A fitter closes a busway joint with one spanner on the nut, so something must hold the bolt at the far end. That is this part's job; we need 2,000 a year.

The bolt is an M12 carriage bolt with a domed head, 30 mm across, and a neck 12 mm square and 8 mm long. Under the head this part rests on a disc spring with a flat crown, 28 mm across, and a 13 mm round hole. The bolt turns with up to 50 N m and pulls with 38 kN.

Around the spring stands a pressed plate with two parallel lips, 146 mm apart inside, one above and one below the bolt's axis. They reach 6.5 mm past the spring's crown. Sideways there is 70 mm free. It must not be lost or slip round when the nut is slackened two turns, 3.5 mm.

The lips are the only thing here that can't turn, so the part is a bar that reaches from one to the other: 145 mm long, with 1 mm of play in all. At 40 mm wide it turns less than 2 degrees before its corners meet the lips. These then push back at about 16 mm from the axis on each side: 50 / 0.032 = 1.6 kN each. With the nut two turns slack, 3 mm of overlap remains.

The neck's corners are wider than the spring's hole, so the neck must end inside this part. I use 10 mm plate for the 8 mm neck. The hole is 13 mm square, because DIN 603 lets the neck of an M12 bolt measure up to 12.7 mm: with a hole of 12.5 mm, some bolts wouldn't go in. A 12 mm neck turns about 5 degrees in it before it binds. The head presses on about 540 mm², which is 70 MPa and easy for S235.

It is a flat outline with one hole, so it is cut from plate, tumbled and zinc plated.

CAD program (FreeCAD, mm):

```python
"""Lock plate. Lies between the rear pressure plate's lips and keeps the bolt from turning, so that one spanner is enough."""

import FreeCAD as App
import Part
from FreeCAD import Vector

PLAY = 0.5
PLATE_H = 152
PLATE_T = 3
BOLT_SQUARE = 12
SQUARE_PLAY = 1  # DIN 603 lets the square measure up to 12.7
LOCK_W, LOCK_T, LOCK_R = 40, 10, 2  # takes the whole of the bolt's square


def rounded_block(width, height, thickness, radius):
    """Block centred on the Z axis, standing on XY, with its upright edges rounded."""
    block = Part.makeBox(width, height, thickness, Vector(-width / 2, -height / 2, 0))
    upright = [
        e for e in block.Edges
        if abs(e.Vertexes[0].Z - e.Vertexes[1].Z) > thickness / 2
    ]
    return block.makeFillet(radius, upright)


square_hole = rounded_block(
    BOLT_SQUARE + SQUARE_PLAY, BOLT_SQUARE + SQUARE_PLAY, LOCK_T, PLAY
)

plate = rounded_block(
    LOCK_W, PLATE_H - 2 * (PLATE_T + PLAY), LOCK_T, LOCK_R
).cut(square_hole)

result = plate
Part.show(result)
```
